A 2.3 kg drone stands on two legs. This part is the straight member of a leg, between the pod and the skid.

- Both ends sit in plastic sockets, 15 mm across outside at the top and 13.5 mm at the bottom, which will be bored to suit the part. Measured along the leg from the bottom of the upper socket, that socket's mouth is at 28 mm, the lower one's mouth at 140 mm and its bottom at 162 mm.
- An M2.5 screw crosses each socket, at 22 and 146 mm from the same datum. Both screws are parallel; they also set the skid's direction.
- The leg leans 20° from the vertical.
- In a landing at 0.5 m/s on one leg, 100 N acts vertically at the lower end. A landing twice as hard should not bend it.
- Low mass matters. Outdoor use, 120 a year.

The lean makes this a bending problem. From the lower end to the upper socket's mouth is 134 mm along the leg, or 46 mm sideways, so 100 N gives 4.6 N m.

A tube 10 mm across with a 0.5 mm wall has a section modulus of 34 mm³, which makes 136 MPa. At twice the load it is 272 MPa. That is right at the yield of 6061, so I take drawn 7075-T6, which stands about 500. Ten millimetres also leaves the lower socket a wall of about 1.6 mm. The piece weighs about 7 g.

It is sawn to 162 mm and anodised, and the sockets cover both cut ends. The two 2.7 mm cross holes are drilled in one jig. Their common direction is what points the skid fore and aft, so they must not be drilled in separate settings.

The model, in CadQuery:

```python
"""Strut. Its two cross holes are drilled in one jig, and set the skid fore and aft. Its upper end is at z = 0, and z runs down the leg."""

import cadquery as cq

TUBE_D, TUBE_WALL = 10, 0.5  # drawn 7075 pole tube
STRUT_L = 162
LEG_SOCKET = 28
SKID_SOCKET = 22
LEG_SCREW = 6


def tube(d, wall, length):
    return cq.Workplane("XY").circle(d / 2).circle(d / 2 - wall).extrude(length)


STRUT_HOLE, STRUT_HOLES = 2.7, (LEG_SOCKET - LEG_SCREW, STRUT_L - SKID_SOCKET + LEG_SCREW)  # for M2.5

holes = (
    cq.Workplane("YZ")
    .pushPoints([(0, z) for z in STRUT_HOLES])
    .circle(STRUT_HOLE / 2)
    .extrude(TUBE_D, both=True)
)

result = tube(TUBE_D, TUBE_WALL, STRUT_L).cut(holes)
```
